A wooden seed feeder for aviary birds hangs by its back panel on two wall screws, 4 mm round-heads with 8 mm heads, 160 mm apart and central. The panel fits between two sides 248 mm apart, in rebates 3 mm deep and 6 mm wide, with its rear face against the wall. Heights are from the feeder's underside, where the panel starts. The roof slopes down to the front at 27° and meets the panel's rear face at 225 mm; seed lies against its front up to 180 mm. The full feeder weighs 22 N, and a hand may lean 100 N on a perch 87 mm from the wall. Each screw then takes 61 N down and about 22 N outward. The yearly need is 2,000.

The screws must hold the feeder without letting seed out, so the keyholes belong above the 180 mm seed line. Their 9 mm entry holes are centred at 200 mm, which puts the lower edge 15 mm clear of the seed. The 8 mm heads pass through, and the panel drops 10 mm until the shanks reach the top of the 4.5 mm slots. The heads then bear on the inner face.

I use 6 mm plywood, 254 mm wide, to fill both rebates. At 61 N a 4 mm shank presses on 4 × 6 mm, or 2.5 MPa. Nearly 10 mm of wood remains above each slot.

The panel is sawn from strip with the blade tilted for the top edge, so the roof lies flat on it: 225 mm high at the rear and 221.9 mm at the front. A router then cuts the keyholes straight through.

The part in FreeCAD (millimetres):

```python
"""Back."""

from math import radians, sqrt, tan

import FreeCAD as App
import Part
from FreeCAD import Vector

WIDTH = 260
PLY = 6
REAR_H = 225  # sides, at the rear edge
SLOPE = 27  # of the roof
HOUSING = 3  # depth of the sides' rebates
INSIDE = WIDTH - 2 * PLY
HOUSED = INSIDE + 2 * HOUSING
RISE = tan(radians(SLOPE))
KEY_PITCH = 160
KEY_Z = 200
KEY_D = 9
KEY_SLOT = 4.5
KEY_RISE = 10  # from the hole's centre to the screw's
KEYHOLES = [(s * KEY_PITCH / 2, KEY_Z) for s in (-1, 1)]


def bevelled_board(length, height):
    """An upright board whose top edge follows the roof; height is that of its front face."""
    x = -length / 2
    profile = Part.makePolygon([
        Vector(x, 0, 0),
        Vector(x, PLY, 0),
        Vector(x, PLY, height + PLY * RISE),
        Vector(x, 0, height),
        Vector(x, 0, 0),
    ])
    return Part.Face(profile).extrude(Vector(length, 0, 0))


def keyhole(x, z):
    """A cutter through the ply: a round hole with a slot rising from it."""
    r = KEY_SLOT / 2
    neck = z + sqrt((KEY_D / 2) ** 2 - r ** 2)  # where the slot leaves the hole
    top = z + KEY_RISE
    a = Vector(x - r, 0, neck)
    b = Vector(x + r, 0, neck)
    c = Vector(x + r, 0, top)
    d = Vector(x - r, 0, top)
    outline = Part.Wire([
        Part.Arc(a, Vector(x, 0, z - KEY_D / 2), b).toShape(),
        Part.LineSegment(b, c).toShape(),
        Part.Arc(c, Vector(x, 0, top + r), d).toShape(),
        Part.LineSegment(d, a).toShape(),
    ])
    return Part.Face(outline).extrude(Vector(0, PLY, 0))


back = bevelled_board(HOUSED, REAR_H - PLY * RISE)
for x, z in KEYHOLES:
    back = back.cut(keyhole(x, z))

result = back
Part.show(result)
```
